Two hydraulic cylinders raise a scissor lift. Their lower ends push on one shaft that lies across the lift, between its two outer arms. Design that shaft.

All positions are counted from the shaft's middle:

- Cylinder eyes: bore 60 with a 2 chamfer, 50 wide, middles at ±720. They swing on the shaft as the lift moves and must not drift inward. Their caps come off, so they needn't be threaded over the ends.
- Arms: 20 thick, inner faces at ±805, bored 30 with a 1.5 chamfer.
- A stiffening plate, 15 thick, lies on each arm's outer face, with a hole of 16.5 in line with the bore.
- The shaft also holds the two arms at their distance.
- Load: each piston is 63 across and the relief valve opens at 160 bar, so 3,117 mm² × 16 N/mm² = 50 kN at each eye, both the same way.

Heated workshop, one shift a day. We need 10 a year.

Each eye pushes 95 mm inside the middle of its arm, so the shaft is bent by 50 kN × 95 mm = 4.75 kN m all the way between the eyes. Bending stress is highest in the 60 journal beside its collar: 4.75 kN m / 21,150 mm³ = 225 N/mm². Quenched and tempered 42CrMo4 bears that with ample reserve, and the bar is turned between centres.

Between the eyes the shaft stays 70 thick. Its ends form the collars, 0.5 from the eyes, that stop them drifting inward. A radius of 2 eases the step, and the eye's chamfer clears it.

At ±805 the journal ends in a shoulder against the arm, which sets the arms 1,610 apart. A stub of 30 fills the arm's bore, and its root radius of 1.5 fits the bore's chamfer. The stub stops 0.5 short of the arm's outer face. So a nut on the M16 end, outside the stiffening plate, clamps plate and arm against the shoulder and not against the stub.

The model, in build123d:

```python
"""Lower lift shaft."""

from build123d import *

PLAY = 0.05  # running clearance, taken off the shaft
ARM_T = 20
DOUBLER_T = 15
TIE_STUD_L = ARM_T + 22
OUTER_X = 815
LIFT_FOOT_D = 30
LIFT_X, LIFT_EYE_W = 720, 50


def rounded_face(plane, outline):
    """A sketch of corners (u, v) or (u, v, radius)."""
    with BuildSketch(plane) as face:
        Polygon([corner[:2] for corner in outline], align=None)
        for u, v, radius in (corner for corner in outline if len(corner) == 3):
            fillet(face.vertices().sort_by_distance((u, v, 0))[0], radius)
    return face.sketch


def turn(profile, mode=Mode.ADD):
    """A profile of (radius, z) revolved about z."""
    revolve(rounded_face(Plane.XZ, profile), Axis.Z, mode=mode)


def double_ended(half):
    """A shaft that is the same at both ends, from the profile of one."""
    with BuildPart() as shaft:
        turn([(r, -z, *radius) for r, z, *radius in reversed(half)] + half)
    return shaft.part


def lift_journal(shoulder, stub, end):
    """One end of a shaft for the cylinders: collar, journal for the eye, and the stub that the arm holds."""
    collar, eye, r = LIFT_X - (LIFT_EYE_W + 1) / 2, (60 - PLAY) / 2, (stub - PLAY) / 2
    return [(35, collar - 1), (34, collar), (eye, collar, 2), (eye, shoulder - 2), (eye - 1, shoulder), (r, shoulder, 1.5), (r, end - 2), (r - 1, end)]


shoulder = OUTER_X - ARM_T / 2
step, end = shoulder + ARM_T - 0.5, shoulder + TIE_STUD_L + DOUBLER_T

result = double_ended(lift_journal(shoulder, LIFT_FOOT_D, step) + [(8, step), (8, end - 1.5), (6.5, end), (0, end)])
```
